Two of a carriage's four track rollers must be set against their guide rod and then locked. Please design the pin that carries such a roller, 800 a year.

Heights run up from the roller's lower face. The roller has a 12 mm bore and a hub 15.9 mm high and 19 across. Above it comes a loose spacer, 5 mm thick with a 10.8 mm bore, and then the carriage, with a hole 10.5 mm across and 7 deep. An M8 screw comes from below, passes through everything and threads into the carriage above, at 18 N m. Its head is 13 mm across and 5 high. The carriage's underside is 8.05 mm below the roller's lower face, and nothing may hang under it.

The roller's axis must shift at least 0.4 mm towards or away from the rod, set from below. The rod pushes on the roller with up to 2.1 kN sideways, and in slow moves with 1 kN along its axis.

Turning the pin has to move the roller, so its journal stands 0.5 mm off the axis of the shank and the screw hole. A quarter turn either way from the middle shifts the roller by 0.5 mm.

The thin shank locates the pin and takes only what friction can't hold. The screw, at about 11 kN, clamps head, hub and spacer against the carriage as one stack. For that the journal is 15.4 mm long, 0.5 shorter than the hub, so the head always grips the hub. The shank goes 6 mm into the 7 mm hole and never bottoms.

The head is 3 mm thick, which with the screw's 5 mm just stays above the carriage's underside. Its hexagon is 17 mm, so a spanner reaches it past the 13 mm screw head. With an 8.4 mm bore the journal's wall falls to 1.3 mm on one side; the pin is therefore turned from 42CrMo4. The hexagon is milled and the pin blackened.

The part in OpenSCAD (millimetres):

```openscad
// Eccentric stud.

$fn = 96;

LEAD_IN = 0.5;
ROLLER_BORE = 12;
ROLLER_W = 15.9;
ECCENTRIC = 0.5;  // from the journal's axis to the shank's; the roller is set at mid stroke, 0.12 past first touch, and presses on the rod with 1 kN there and 1.6 kN near the rod's ends
WASHER_T = 5;
STUD_HEAD_D = 19;
STUD_HEAD_T = 3;
STUD_HEX = 17;
STUD_SHANK_D = 10.5;
STUD_SHANK_L = 6;
STUD_BORE = 8.4;
STUD_PLAY = 0.02;
JOURNAL_EDGE = 0.2;
JOURNAL_L = ROLLER_W - LEAD_IN;
STUD_L = ROLLER_W + WASHER_T + STUD_SHANK_L;
eps = 0.01;

// Upright pin from z0 to z1 with a chamfered top edge.
module pin(r, z0, z1, edge) {
    rotate_extrude()
        polygon([[0, z0], [r, z0], [r, z1 - edge], [r - edge, z1], [0, z1]]);
}

module head() {
    translate([0, 0, -STUD_HEAD_T])
        linear_extrude(STUD_HEAD_T)
            intersection() {
                circle(d = STUD_HEAD_D);
                circle(r = STUD_HEX / 2 / cos(30), $fn = 6);
            }
}

difference() {
    union() {
        head();
        pin((ROLLER_BORE - STUD_PLAY / 2) / 2, -eps, JOURNAL_L, JOURNAL_EDGE);
        translate([ECCENTRIC, 0, 0])
            pin((STUD_SHANK_D - STUD_PLAY) / 2, JOURNAL_L - eps, STUD_L, LEAD_IN);
    }
    translate([ECCENTRIC, 0, -STUD_HEAD_T - eps])
        cylinder(d = STUD_BORE, h = STUD_HEAD_T + STUD_L + 2 * eps);
}
```
